- Carries a toy boat's port oar handle round a flat oval.
- Datum: crank pin axis; mm aft, down, and outboard of the link's middle plane.
- Crank pin: 3.8 journal from −2.1 to 1.5, then a 5.4 head 2.2 long. Crank face at −2.1.
- Oar ball: 6.4, centre 52 aft and 6.3 down. It swivels and slides from −2.3 to 1.9.
- Outer socket cap: 17.4 × 10.6, seats at 1.5 with its bore on the ball's. Four pegs, 3 long: two of 2 mm at 6.7 fore and aft, and two of 1.8 mm at 4.6 forward, 3.2 up and down.
- Fixed guide: 3.7 neck from −1.75 to 1.75, 5.8 head outside. Its distance from the pin runs from 119.5 to 147.5.
- Held oar: 12.3 N up or down at the pin. On a short stroke, with the guide 125.5 to 141.5 away, 21.5 N.
- Splashed. 20,000 a year.

The link is a flat lever with three joints, so it is one ABS moulding, 3 mm thick and parted in its middle plane.

The worst case is an oar held on the short stroke, with the socket as fulcrum. Behind the socket plate the arm is 8.2 mm high and sees about 1010 N mm on 33.6 mm³, or 30 MPa. At 6.2 mm high it would see over 50 MPa, past ABS's yield of about 40 MPa, and the link might stay bent. The front arm is 8.2 mm high too and sees 28 MPa, where 7.2 mm would see 36 MPa.

The slot needs its own height. On the short stroke, with the guide 141.5 mm away, it bears 12.5 N. Its two rails share that over 35 mm, and each bends with about 109 N mm. On a 1.8 mm wall beside the keyhole, 1.62 mm³, that would be 67 MPa. So the bar round the slot is 10.2 mm high and the ring round the keyhole 12.4 mm across. The wall there is 3 mm, or 4.5 mm³, and bends with 24 MPa.

The slot is 4 mm wide, 0.3 more than the neck. At the rear it leaves about 3 mm beyond the stroke. At the front it opens into a 6.4 mm keyhole centred 115.8 mm from the pin. The head passes there during assembly, but the stroke stops 3.7 mm short of its centre, where the slot's sides still hold the head.

The socket plate is thickened inward to 4.4 mm, so its 6.7 mm bore covers the ball's inner travel. Four holes take the cap's pegs. The eye is 9.5 mm across and recessed for the pin's head. A 2 mm peg stands inward ahead of the keyhole.

The part in CadQuery (millimetres):

```python
"""Port link. The origin is the crank pin, in the link's middle plane; the slot lies on +x. x is aft, y up (the brief measures down) and z outboard."""

import math
import cadquery as cq

DRAFT = 0.7  # degrees, on deep walls where no other is named
PLAY = 0.3  # running clearance in mouldings, on the diameter
GUIDE_D = 3.7
GUIDE_HEAD = 5.8
PIN_JOURNAL = 3.8
PIN_HEAD = 5.4
LINK_T = 3
LINK_FRONT_H = 8.2
LINK_REAR_H = 8.2
EYE_D = 9.5
EYE_IN = 1.9
EYE_OUT = 3.4
KNEE_X, SOCKET_X, SOCKET_DROP, KEYHOLE_X, SLOT_END_X = 23, 52, 6.3, 115.8, 151.7
LINK_PEG = (104.3, -2.7)
SOCKET_L, SOCKET_H, SOCKET_IN = 17.4, 10.6, 2.9
CAP_PEG = 2
CAP_PEGS, CAP_DOWELS = [(-6.7, 0), (6.7, 0)], [(-4.6, 3.2), (-4.6, -3.2)]  # the pegs grip, the dowels only locate
BALL_D = 6.4


def slope(length, draft=DRAFT):
    return abs(length) * math.tan(math.radians(draft))


def boss(x, y, d, z0, z1):
    """A round boss, d across at z0, drafted toward z1."""
    return cq.Solid.makeCone(
        d / 2, d / 2 - slope(z1 - z0), abs(z1 - z0), cq.Vector(x, y, z0), cq.Vector(0, 0, z1 - z0)
    )


def hole(body, x, y, d, z0, z1, lead=0.3):
    """A straight hole from its mouth at z0, with a lead-in."""
    mouth, inward = cq.Vector(x, y, z0), cq.Vector(0, 0, z1 - z0)
    return body.cut(cq.Solid.makeCylinder(d / 2, abs(z1 - z0), mouth, inward)).cut(
        cq.Solid.makeCone(d / 2 + lead, d / 2, lead, mouth, inward)
    )


def peg(x, y, d, z0, z1, lead=0.3):
    """A straight peg from its root at z0, with a chamfered tip."""
    tip = ">Z" if z1 > z0 else "<Z"
    return (
        cq.Workplane("XY", origin=(x, y, min(z0, z1)))
        .circle(d / 2)
        .extrude(abs(z1 - z0))
        .faces(tip)
        .edges()
        .chamfer(lead)
    )


EYE_BORE_L = 3.2


def bar_between(a, b, width):
    return (
        cq.Workplane("XY", origin=((a[0] + b[0]) / 2, (a[1] + b[1]) / 2, 0))
        .slot2D(math.dist(a, b) + width, width, math.degrees(math.atan2(b[1] - a[1], b[0] - a[0])))
        .extrude(LINK_T / 2, both=True)
    )


socket = (SOCKET_X, -SOCKET_DROP)

link = (
    bar_between((0, 0), (KNEE_X, -SOCKET_DROP), LINK_FRONT_H)
    .union(bar_between((KNEE_X, -SOCKET_DROP), socket, LINK_FRONT_H))
    .union(bar_between((SOCKET_X + 6, 0.2 - SOCKET_DROP), (KEYHOLE_X - 2, -0.6), LINK_REAR_H))
    .union(bar_between((KEYHOLE_X, 0), (SLOT_END_X, 0), 10.2))  # rails of 3.1 beside the slot
)

# a wall of 3 round the keyhole
keyhole = cq.Workplane("XY", origin=(KEYHOLE_X, 0, 0))
link = link.union(keyhole.circle(6.2).extrude(LINK_T / 2, both=True))
link = link.cut(keyhole.circle((GUIDE_HEAD + 0.6) / 2).extrude(LINK_T, both=True))
link = link.cut(
    cq.Workplane("XY", origin=((KEYHOLE_X + SLOT_END_X) / 2 - 0.5, 0, 0))
    .slot2D(SLOT_END_X - KEYHOLE_X - 1 + GUIDE_D + PLAY, GUIDE_D + PLAY)
    .extrude(LINK_T, both=True)
)

link = link.union(
    cq.Workplane("XY", origin=(*socket, -SOCKET_IN))
    .rect(SOCKET_L + 0.8, SOCKET_H)
    .extrude(SOCKET_IN + LINK_T / 2)
    .edges("|Z")
    .fillet(3.6)
)

link = link.union(boss(0, 0, EYE_D, 0, EYE_OUT)).union(boss(0, 0, EYE_D, 0, -EYE_IN))
link = hole(link, 0, 0, PIN_JOURNAL + PLAY, -EYE_IN, EYE_OUT)
link = hole(link, 0, 0, PIN_HEAD + 0.5, EYE_OUT, EYE_BORE_L - EYE_IN)
link = hole(link, *socket, BALL_D + PLAY, -SOCKET_IN, LINK_T, 0.2)
for x, y in CAP_PEGS + CAP_DOWELS:
    link = hole(link, SOCKET_X + x, y - SOCKET_DROP, CAP_PEG, LINK_T / 2, -SOCKET_IN, 0.2)
link = link.union(peg(*LINK_PEG, 2, -LINK_T / 2, -7.5))

result = link
```
